The upright joint at the foot of a medical robot arm needs a cover over its drive board and wires; it keeps out splashes and disinfectant, comes off for service, and is needed 60 times a year for several years. Measured from the point where the barrel's axis (z, up) and the branch's axis (x) cross, the barrel is 119 mm across, its open top edge is 38 mm high at the axis and rises at 17° toward the branch, and the branch is 118.6 mm across. From x = 60.3 mm outward the branch carries a silicone seal band, 123 mm across. Three M3 threaded pillars end at z = 45.6 mm on a radius of 42 mm, at 60°, 180° and 300° from x, wires arch up to z = 58 mm over the axis, and a foam bead up to 1.5 mm thick will seal the gap to the housing.

The cover has to lap a slanted edge all round and wipe clean. I mould it in ABS: an aluminium tool suits a run of a few hundred, and the skin needs no filling before paint.

The wall is 2 mm with 1° of draft, so the skirt widens downward and leaves 0.4 to 1.4 mm round the barrel for the bead. The rim slopes at 25°. It laps the housing by about 13 mm at the sides and about 24 mm opposite the branch. Where the branch leaves, the skirt is cut to a radius of 59.8 mm, 0.5 mm clear of it. On top of the branch a round skirt would reach x = 61.5 mm, overlap the seal band by 1.2 mm along x and by up to 1.7 mm in height, and ride on it. So the skirt has a flat there, with its outer face at x = 59.8 mm and its inner face at x = 57.8 mm. That leaves 0.5 mm to the band, more than the 0.2 mm by which the cap can shift on its screws, and the bead under the flat's edge lies on the branch.

The top is 61 mm high at the axis, which leaves 1 mm over the wires. It tilts by 6° and has a 9 mm edge radius. Three wells lead the screws down to 2.5 mm thick seats on the pillars, so the heads lie below the surface. Left open, these wells would hold disinfectant, which could creep past the heads and through the 3.4 mm holes to the board. So a soft silicone plug, 7.5 mm across and 5 mm long, is pressed into each, with its end cut at 6° to lie flush with the top. The wells are 6.9 to 7.1 mm wide at their mouths, so the plugs hold by their squeeze; for service a pick draws them out.

The model, in build123d, without the plugs, which are pieces of their own:

```python
"""Base cap. Its skirt laps the housing, over the gasket."""

import math
from build123d import *

CLEARANCE = {3: 3.4, 4: 4.5, 5: 5.5, 6: 6.6, 8: 9, 10: 11}


class LARGE:
    """Joint module of base, shoulder and elbow. Origin where barrel and branch cross; +Z to the cap, +X along the branch."""

    name, size = "Large", 25
    d, out, branch = 119, 63, 72
    top_z, top_slope = 38, 17  # slanted top of the barrel, under the cap
    cap_z, cap_edge = 61, 9
    spigot_d, spigot, band, band_wall = 108, 12, 1, 3  # output spigot and the socket that takes it
    m, out_screws, gear_screws = 4, 10, 8
    radial_length, flange_length, gear_length = 12, 16, 35  # of those screws
    gear_d, spline_d, spline_bore, gear_pcd, out_pcd = 110, 85, 64, 101, 75  # strain wave unit, size 25
    ring_z, hat_z, plate_z, seat_z, wave_z = -50, -29, -26, -22, (-59, -47)
    stator_d, stator_bore, stator_z = 85, 52, (-19, 5)
    bearing, journal_d, bearing_d, bearing_w, race_d = 6805, 25, 37, 7, 28.8
    shaft_d, shaft_bore, tube_d, tube_bore = 28, 19, 15, 12
    tube_bearing, tube_seal, shaft_seal = (21, 4), (21, 3), (32, 4)  # outside diameter and width
    floor, room_d, brake_d, encoder_d, pillar_r = 16, 110, 66, 40, 42  # room for the electronics
    window_d, window_x, window_z, lead_at, lead_d = 50, 45.5, 10, (-18, 33), 6  # wire ways
    board_d, board_flat = 102, 40
    sockets = {"branch": (27, 0), "tube": (0, -30), "motor": (2, 33)}
    plugs = {"branch": "Bus socket", "tube": "Bus socket", "motor": "Large motor socket"}
    link_d, link_wall, collar, plug, plug_bore = 106, 3, 6, 20, 90  # the link tube that fits this branch
    rated, peak = 120, 150


BRAKE_EAR = 3
BOARD_T, BOARD_PILLAR, CAP_PILLAR, PILLAR_ANGLES = 1.6, 15, 10, (60, 180, 300)
MOULD_DRAFT = 1
CAP_WALL, CAP_PLAY, CAP_TILT, CAP_SEAT, CAP_WELL = 2, 0.3, 6, 2.5, 6.6
CAP_FLAT = 59.8  # outer face of the skirt's flat on top of the branch, 0.5 short of the seal band
CAP_RIMS = {"Base cap": (23, 25), "Arm cap": (34, 17), "Wrist cap": (24, 23)}  # height at the axis, slope
UP = (Align.CENTER, Align.CENTER, Align.MIN)
CUT = Mode.SUBTRACT
FACING = {"+x": Rot(0, 90, 0), "-x": Rot(0, -90, 0), "+y": Rot(-90, 0, 0), "-y": Rot(90, 0, 0), "+z": Rot(0, 0, 0), "-z": Rot(180, 0, 0)}


def sin(degrees):
    return math.sin(math.radians(degrees))


def cos(degrees):
    return math.cos(math.radians(degrees))


def tan(degrees):
    return math.tan(math.radians(degrees))


def peg(d, z0, z1, at=(0, 0), mode=Mode.ADD):
    """Of that diameter at z0, and with a mould's draft wider toward z1."""
    radii = [d / 2, d / 2 + abs(z1 - z0) * tan(MOULD_DRAFT)]
    with Locations((*at, min(z0, z1))):
        Cone(*(radii if z1 > z0 else radii[::-1]), abs(z1 - z0), align=UP, mode=mode)


def rod(d, z0, z1, at=(0, 0), mode=Mode.ADD):
    with Locations((*at, min(z0, z1))):
        Cylinder(d / 2, abs(z1 - z0), align=UP, mode=mode)


def board_z(m):
    return m.floor + BRAKE_EAR + BOARD_PILLAR


def pillar_points(m, z):
    return [(m.pillar_r * cos(a), m.pillar_r * sin(a), z) for a in PILLAR_ANGLES]


def cap_skin(m, inset):
    with BuildPart() as skin:
        peg(m.d + 2 * (CAP_PLAY + CAP_WALL - inset) - 0.4, m.cap_z + 8, -m.d / 4)
        split(bisect_by=Plane(Pos(0, 0, m.cap_z - inset) * Rot(0, -CAP_TILT, 0)), keep=Keep.BOTTOM)
        fillet(skin.faces().sort_by(Axis.Z)[-1].edges(), m.cap_edge - inset)
        if m is LARGE:  # the flat that clears the seal band, with the mould's draft
            split(bisect_by=Plane(Pos(CAP_FLAT - inset, 0, m.d / 2) * Rot(0, 90 - MOULD_DRAFT, 0)), keep=Keep.BOTTOM)
    return skin.part


def cap_seat_z(m):
    return board_z(m) + BOARD_T + CAP_PILLAR


def cap_room(m):
    with BuildPart() as room:
        add(cap_skin(m, CAP_WALL))
        for x, y, z in pillar_points(m, cap_seat_z(m)):
            peg(CAP_WELL + 3, z, 2 * m.cap_z, (x, y), CUT)
        if m is LARGE:  # the rim follows the branch
            with Locations(FACING["+x"]):
                Cylinder(m.d / 2 + CAP_PLAY, m.branch, align=UP)
            split(bisect_by=Plane.XY.offset(-m.d / 4))
    return room.part


def cap_rim(name):
    height, slope = CAP_RIMS[name]
    return Plane(Pos(0, 0, height) * Rot(0, -slope, 0))


m = LARGE
name = "Base cap"

with BuildPart() as cap:
    add(cap_skin(m, 0))
    add(cap_room(m), mode=CUT)
    split(bisect_by=cap_rim(name))
    for x, y, z in pillar_points(m, cap_seat_z(m)):  # screw wells, each closed by a silicone plug
        rod(CLEARANCE[3], z, z + CAP_SEAT, (x, y), CUT)
        peg(CAP_WELL, z + CAP_SEAT, 2 * m.cap_z, (x, y), CUT)

result = cap.part
```
